- Job: carries three planets and is the gearbox's output. 20 N·m, 40 briefly, at 600 rpm; 400 N across the shaft at z = 58.
- z = 0 is its motor-side end.
- Bearings: 35 x 47 x 7 from z = -0.2 to 6.8; 17 x 35 x 10 from 29.3 to 39.3, then a 0.3 shim and a 1.5 circlip. Inside, a 10 x 19 x 5 from 3.5 to 8.5, held by a 1 mm snap ring.
- Planets: tips 19 mm, 11 mm long with washers, centred at z = 16.5 on a 15 mm orbit; 0.2 mm end play. Pins 8 x 18, 444 N each, twice that briefly.
- The sun, 13 mm across, reaches z = 22.25 from behind.
- Around it: ring teeth at 47 mm; a housing wall at z = 26.8 with a 35 mm opening, narrowed to 31.4 mm by a snap ring.
- Output: 14 h7 over the last 28.5 mm, ending at z = 72; key 5 x 5 x 22; M5 end thread.
- 2,000 a year.

Shaft and cage are one piece, so no joint between them has to carry the 40 N·m. It is turned from tempered 42CrMo4 bar. At the keyway's inner end, the 11 mm round left under it sees 153 MPa at peak.

The cage is 46 mm across, 0.5 mm a side inside the ring teeth. Three milled windows, 24 x 11.2 mm, take the planets from outside, and the webs between them tie the two walls together.

Pin bores are reamed through both walls in line and end on a flat floor. The pins sit 0.6 mm below the front face, and metal staked over them keeps them in.

The side load stands still while the shaft turns, so a loose inner ring would creep. The rear journal is therefore ground to 35.01 mm. Its 37 mm shoulder touches only the inner ring.

The 19 mm bore behind takes the input bearing, with a groove for its ring. A 16 mm room beyond clears the sun.

The part in FreeCAD (millimetres):

```python
"""Carrier shaft. Output shaft and planet cage in one piece, staked over its pins. Origin: its rear face."""

import math
import FreeCAD as App
import Part
from FreeCAD import Vector

ADAPTER_H, RING_H, FLANGE_H = 19, 19, 12
EDGE = 0.3
LEAD = 0.5
ROOT = 0.4  # radius in turned inside corners
RELIEF, RELIEF_W = 0.2, 1.1  # run-out for the grinding wheel at bearing shoulders
TIGHT, SNUG = 0.02, 0.01  # interference of key and planet pins; interference of the rear journal
DRILL_POINT = 140
PILOT_H = 4
M5 = 5
M5_PITCH = 0.8
CLAMP_Z = 7.7
SHAFT_D, SHAFT_OUT, STEP_OUT, SHAFT_FILLET = 14, 35.5, 7, 0.8  # lengths from the mounting face
KEY_W, KEY_L, KEYWAY_DEPTH, KEY_FROM_END = 5, 22, 3, 3
CENTRE_D = 6.5
END_THREAD, END_DRILL = 12.5, 16
MODULE = 0.5
SUN_TEETH = 24
PLANET_TEETH = 36
PLANETS = 3
ORBIT = MODULE * (SUN_TEETH + PLANET_TEETH) / 2
PLANET_W, PLANET_PLAY = 10.5, 0.1  # face width, and end play on each side
KEY_ANGLE = 180  # the key and the first planet lie toward -x
PLANET_ANGLES = [(KEY_ANGLE + k * 360 / PLANETS) % 360 for k in range(PLANETS)]
FRONT_ID, FRONT_W = 17, 10  # 6003-2RS
REAR_ID, REAR_W = 35, 7  # 6807-2RS
INPUT_OD, INPUT_W = 19, 5  # 6800-2RS
PIN_D = 8
PIN_L = 18
WASHER_T = 0.5
SHIM_T = 0.3
CIRCLIP_GROOVE = 16.2
CIRCLIP_T = 1.5
FLANGE_CLIP_T = 1.2
BORE_GROOVE = 19.6
BORE_CLIP_T = 1
CLIP_PLAY = 0.1  # a groove is so much wider than its ring
REGISTER_DEPTH = 3
FLANGE_LIP = 1.2
FLANGE_CLIP_EDGE = 1.2
REAR_SHOULDER_D, REAR_PROUD = 37, 0.2  # abutment of the 6807's inner ring, which stands so far proud of the hub's end
CAGE_D, CAGE_GAP, BOSS_D, SUN_ROOM_D = 46, 0.6, 19.5, 16
WINDOW_W, WINDOW_R, WINDOW_FLOOR, WINDOW_LEAD, WAIST = 24, 3.5, 3.8, 0.4, 0.6  # the waist's flanks chamfer the windows' mouths
PIN_DRILL, PIN_FLOOR, PIN_SUNK = 7.8, 0.7, 0.6  # the bores end so far behind the rear wall; the pins, so far below the front face
STAKE_W, STAKE_OVER, STAKE_H, DENT_W, DENT_OFFSET = 2, 0.5, 0.4, 1, 5  # two lugs over each pin, and the punch's dents
WASHER_SUNK = 0.25
COLLAR_W = 9
COLLAR_GAP = 1.3
PIN_HOLE = PIN_D - TIGHT
REAR_JOURNAL = REAR_ID + SNUG
Z_RING = ADAPTER_H
Z_FLANGE = Z_RING + RING_H
Z_MOUNT = Z_FLANGE + FLANGE_H
Z_END = Z_MOUNT + SHAFT_OUT
Z_FRONT = Z_MOUNT + PILOT_H - FLANGE_LIP - FRONT_W
Z_CIRCLIP = Z_FRONT + FRONT_W + SHIM_T
Z_CARRIER = CLAMP_Z + COLLAR_W / 2 + COLLAR_GAP
Z_REAR = Z_CARRIER - REAR_PROUD
Z_PLANET = Z_FLANGE - REGISTER_DEPTH - PLANET_W + WASHER_SUNK
Z_INPUT = Z_CARRIER + REAR_W / 2
Z_KEY = Z_END - KEY_FROM_END - KEY_L / 2
FLANGE_TOP = FLANGE_H + PILOT_H
FLANGE_SEAT = FLANGE_TOP - FLANGE_LIP
FLANGE_ROOF = FLANGE_SEAT - FRONT_W - FLANGE_CLIP_T - CLIP_PLAY - FLANGE_CLIP_EDGE
CARRIER_L = Z_END - Z_CARRIER
CARRIER_STEP = Z_MOUNT + STEP_OUT - Z_CARRIER
CARRIER_FRONT = Z_FRONT - Z_CARRIER
CARRIER_INPUT = Z_INPUT - Z_CARRIER
CARRIER_SHOULDER = Z_REAR + REAR_W - Z_CARRIER
PLANET_HUB = PLANET_W - 2 * WASHER_SUNK
WINDOW_H = PLANET_HUB + 2 * (WASHER_T + PLANET_PLAY)
WINDOW_Z = Z_PLANET + PLANET_W / 2 - Z_CARRIER
WINDOW_FACES = (WINDOW_Z - WINDOW_H / 2, WINDOW_Z + WINDOW_H / 2)
CAGE_TOP = Z_FLANGE + FLANGE_ROOF - CAGE_GAP - Z_CARRIER
CARRIER_PIN = CAGE_TOP - PIN_SUNK - PIN_L
CARRIER_REAR = CARRIER_PIN + PIN_FLOOR
PIN_REAMED = CARRIER_PIN + LEAD
SUN_ROOM = WINDOW_FACES[1] + 1
CARRIER_KEY = Z_KEY - Z_CARRIER
FRONT_CLIP_GROOVE = (Z_CIRCLIP - Z_CARRIER - CLIP_PLAY, Z_CIRCLIP - Z_CARRIER + CIRCLIP_T)
BORE_CLIP_GROOVE = (CARRIER_INPUT - BORE_CLIP_T - CLIP_PLAY, CARRIER_INPUT)
WAIST_CORNERS = [(CAGE_D, WINDOW_FACES[0] - WINDOW_LEAD), (CAGE_D - 2 * WAIST, WINDOW_FACES[0] - WINDOW_LEAD + WAIST),
                 (CAGE_D - 2 * WAIST, WINDOW_FACES[1] + WINDOW_LEAD - WAIST), (CAGE_D, WINDOW_FACES[1] + WINDOW_LEAD)]
ORIGIN, AXIS = Vector(0, 0, 0), Vector(0, 0, 1)


def polar(radius, angle):
    return radius * math.cos(math.radians(angle)), radius * math.sin(math.radians(angle))


def point_depth(d, angle=DRILL_POINT):
    return d / 2 / math.tan(math.radians(angle / 2))


PLANET_PLACES = [polar(ORBIT, angle) for angle in PLANET_ANGLES]


def half_section(*corners):
    """A turned outline through (diameter, z) corners; a third size chamfers the corner, a fourth rounds it."""
    points = [Vector(d / 2, 0, z) for d, z, *_ in corners]
    starts, ends, corner_edges = [], [], []
    for i, (d, z, *edge) in enumerate(corners):
        point = points[i]
        size = max(edge, default=0)  # the edged corners are all square
        back = (points[i - 1] - point).normalize()
        ahead = (points[(i + 1) % len(points)] - point).normalize()
        start, end = point + back * size, point + ahead * size
        starts.append(start)
        ends.append(end)
        if not edge:
            corner_edges.append(None)
        elif edge[0]:
            corner_edges.append(Part.LineSegment(start, end).toShape())
        else:
            inward = back + ahead
            middle = point + inward * (size * (1 - 1 / math.sqrt(2)))
            corner_edges.append(Part.Arc(start, middle, end).toShape())
    outline = []
    for i, corner_edge in enumerate(corner_edges):
        outline.append(Part.LineSegment(ends[i - 1], starts[i]).toShape())
        if corner_edge:
            outline.append(corner_edge)
    return Part.Face(Part.Wire(outline))


def ring_groove(d, floor_d, span):
    """The four corners of a groove in a turned outline."""
    return (d, span[0]), (floor_d, span[0]), (floor_d, span[1]), (d, span[1])


def relief(d, shoulder, inside=False):
    """The corners of a run-out groove that lies just below a shoulder."""
    return ring_groove(d, d + 2 * RELIEF * (1 if inside else -1), (shoulder - RELIEF_W, shoulder))[:3]


def carrier_blank():
    """The carrier shaft before its pins are staked."""
    tap_drill = M5 - M5_PITCH
    blank = half_section(
        (0, 0), (REAR_JOURNAL, 0, LEAD), *relief(REAR_JOURNAL, CARRIER_SHOULDER), (REAR_SHOULDER_D, CARRIER_SHOULDER),
        (REAR_SHOULDER_D, CARRIER_REAR, 0, ROOT), (CAGE_D, CARRIER_REAR, EDGE), *WAIST_CORNERS,
        (CAGE_D, CAGE_TOP, EDGE), (BOSS_D, CAGE_TOP, 0, SHAFT_FILLET), (BOSS_D, CARRIER_FRONT, EDGE), (FRONT_ID - 2 * RELIEF, CARRIER_FRONT),
        (FRONT_ID - 2 * RELIEF, CARRIER_FRONT + RELIEF_W), (FRONT_ID, CARRIER_FRONT + RELIEF_W),
        *ring_groove(FRONT_ID, CIRCLIP_GROOVE, FRONT_CLIP_GROOVE), (FRONT_ID, CARRIER_STEP, EDGE),
        (SHAFT_D, CARRIER_STEP, 0, SHAFT_FILLET), (SHAFT_D, CARRIER_L, LEAD), (0, CARRIER_L)).revolve(ORIGIN, AXIS, 360)
    # the seam of the turned faces runs through a window and a pin bore, clear of the webs
    blank = blank.rotated(ORIGIN, AXIS, PLANET_ANGLES[-1])
    # seat of the input bearing with its ring groove, and room for the sun
    blank = blank.cut(half_section(
        (0, 0), (INPUT_OD + 2 * LEAD, 0), (INPUT_OD, LEAD), *ring_groove(INPUT_OD, BORE_GROOVE, BORE_CLIP_GROOVE),
        *relief(INPUT_OD, CARRIER_INPUT + INPUT_W, inside=True), (SUN_ROOM_D, CARRIER_INPUT + INPUT_W), (SUN_ROOM_D, SUN_ROOM),
        (0, SUN_ROOM + point_depth(SUN_ROOM_D))).revolve(ORIGIN, AXIS, 360))
    # tapped centre hole
    blank = blank.cut(half_section(
        (0, CARRIER_L), (CENTRE_D, CARRIER_L), (M5, CARRIER_L - point_depth(CENTRE_D - M5, 60)), (M5, CARRIER_L - END_THREAD),
        (tap_drill, CARRIER_L - END_THREAD), (tap_drill, CARRIER_L - END_DRILL),
        (0, CARRIER_L - END_DRILL - point_depth(tap_drill))).revolve(ORIGIN, AXIS, 360))
    # planet windows; the three webs between them tie the walls together
    window = Part.makeBox(CAGE_D / 2, WINDOW_W, WINDOW_H, Vector(WINDOW_FLOOR, -WINDOW_W / 2, WINDOW_FACES[0]))
    window = window.makeFillet(WINDOW_R, [e for e in window.Edges if e.BoundBox.XLength > 1])
    for angle in PLANET_ANGLES:
        blank = blank.cut(window.rotated(ORIGIN, AXIS, angle))
    # pin bores through both walls; they end on a flat floor in the hub, short of the rear bearing, and vent beside it
    bore = half_section(
        (0, CARRIER_PIN), (PIN_DRILL, CARRIER_PIN), (PIN_DRILL, PIN_REAMED), (PIN_HOLE, PIN_REAMED),
        (PIN_HOLE, CAGE_TOP - EDGE), (PIN_HOLE + 2 * EDGE, CAGE_TOP), (0, CAGE_TOP)).revolve(ORIGIN, AXIS, 360)
    for x, y in PLANET_PLACES:
        blank = blank.cut(bore.translated(Vector(x, y, 0)))
    # keyway, cut from its floor outward
    floor = SHAFT_D / 2 - KEYWAY_DEPTH
    r = (KEY_W - TIGHT) / 2
    low, high = CARRIER_KEY - KEY_L / 2, CARRIER_KEY + KEY_L / 2
    slot = Part.Wire([
        Part.LineSegment(Vector(floor, r, low + r), Vector(floor, r, high - r)).toShape(),
        Part.Arc(Vector(floor, r, high - r), Vector(floor, 0, high), Vector(floor, -r, high - r)).toShape(),
        Part.LineSegment(Vector(floor, -r, high - r), Vector(floor, -r, low + r)).toShape(),
        Part.Arc(Vector(floor, -r, low + r), Vector(floor, 0, low), Vector(floor, r, low + r)).toShape()])
    keyway = Part.Face(slot).extrude(Vector(2 * KEYWAY_DEPTH, 0, 0))
    return blank.cut(keyway.rotated(ORIGIN, AXIS, KEY_ANGLE)).removeSplitter()


carrier = carrier_blank()
lugs, dents = [], []
dent_h = STAKE_H * STAKE_OVER / DENT_W
for angle in PLANET_ANGLES:
    for side in (-1, 1):
        lug = Part.makeBox(STAKE_W, 2 * STAKE_OVER, STAKE_H,
                           Vector(ORBIT - STAKE_W / 2, side * PIN_D / 2 - STAKE_OVER, CAGE_TOP - PIN_SUNK))
        lugs.append(lug.rotated(ORIGIN, AXIS, angle))
        dent = Part.makeBox(STAKE_W, DENT_W, dent_h,
                            Vector(ORBIT - STAKE_W / 2, side * DENT_OFFSET - DENT_W / 2, CAGE_TOP - dent_h))
        dents.append(dent.rotated(ORIGIN, AXIS, angle))
carrier = carrier.fuse(lugs).removeSplitter()
carrier = carrier.cut(dents).removeSplitter()

result = carrier
Part.show(result)
```
